A thumb sleeve's cord has to be anchored beside a glove's front cuff, where a dealer can set its length by hand. The anchor is held by a cloth tab 6 mm wide and 0.5 mm thick, which folds round part of it; take that fold as datum, with the thumb straight ahead. The cord is a 1.4 mm polyester braid that arrives from ahead, in line with the tab as seen from above. Seen from the side, the tab rises from the cuff at 25° and the anchor lies at 17°. The cord is knotted to the tail of the sleeve. This knot is 3.2 mm thick and has to pass under the anchor: before any take-up its near end lies about 17 mm ahead of the fold, measured along the anchor, and 5 mm to the hand's side of it. The cord pulls with up to 23 N when the thumb bends. The dealer must be able to draw it in by 10 mm and lock it without a knot, and about 30 mm of it stays spare. The piece is worn against clothing, gets wet, and is needed 400 times a year.

I want the cord's own pull to lock it, so nothing has to be tightened. The cord runs back under a flat plate and comes up through a 2.4 mm hole near the rear. From that hole a notch narrows forward to 0.6 mm. The pull draws the 1.4 mm braid into the notch until it jams. The spare end goes down through a second hole, 8.5 mm ahead. Bringing the cord to the rear hole leaves length in front for the take-up.

The tab folds round a bar 2.3 mm square with rounded corners, in a gap 7 mm wide. With 23 N spread along it, the bar sees about 10 MPa, which is low for nylon.

The plate is about 20 mm long, 11 mm wide and 3.6 mm thick, with rounded edges and a blunt point so that it slips past clothing. It is printed in PA12 powder, since a mould for 400 a year would not pay.

The part in CadQuery (millimetres):

```python
"""Thumb cleat. A flat cleat: the tab holds its rear bar. The cord runs back under it, so that the tail can be drawn in by 10 mm,
comes up through the rear hole, where its own pull jams it in a notch, and is tucked down through the front hole."""

import cadquery as cq

THUMB_TAB_W = 6
THUMB_TAB_SLOPE = 25
CLEAT_L, CLEAT_W, CLEAT_T, CLEAT_HEADING = 20, 11, 3.6, 17
CLEAT_BAR, CLEAT_BAR_R, CLEAT_HOLES, CLEAT_HOLE_D, NOTCH_L = 2.3, 0.8, (5.5, 14), 2.4, 3.5

cleat = (
    cq.Workplane("XY", origin=(0, 0, -CLEAT_T / 2))
    .polyline([(-CLEAT_BAR / 2, -CLEAT_W / 2), (CLEAT_L - 4, -CLEAT_W / 2), (CLEAT_L, 0), (CLEAT_L - 4, CLEAT_W / 2), (-CLEAT_BAR / 2, CLEAT_W / 2)])
    .close()
    .extrude(CLEAT_T)
    .edges("|Z and (not <X) and (not >X)").fillet(6)
    .edges("|Z and >X").fillet(3)
    .edges("|Z and <X").fillet(2)
    .faces("<Z or >Z").edges().fillet(0.7)
    .cut(cq.Workplane("XY").box(6, THUMB_TAB_W + 1, CLEAT_T))
)

bar = (
    cq.Workplane("XY")
    .box(CLEAT_BAR, THUMB_TAB_W + 1, CLEAT_BAR)
    .edges("|Y").fillet(CLEAT_BAR_R)
    .rotate((0, 0, 0), (0, -1, 0), THUMB_TAB_SLOPE - CLEAT_HEADING)
)

holes = (
    cq.Workplane("XY")
    .pushPoints([(x, 0) for x in CLEAT_HOLES])
    .circle(CLEAT_HOLE_D / 2)
    .extrude(CLEAT_T, both=True)
)

notch = (
    cq.Workplane("XY")
    .polyline([(CLEAT_HOLES[0], -CLEAT_HOLE_D / 2 + 0.2), (CLEAT_HOLES[0] + NOTCH_L, -0.3), (CLEAT_HOLES[0] + NOTCH_L, 0.3), (CLEAT_HOLES[0], CLEAT_HOLE_D / 2 - 0.2)])
    .close()
    .extrude(CLEAT_T, both=True)
)

result = cleat.union(bar).cut(holes).cut(notch)
```
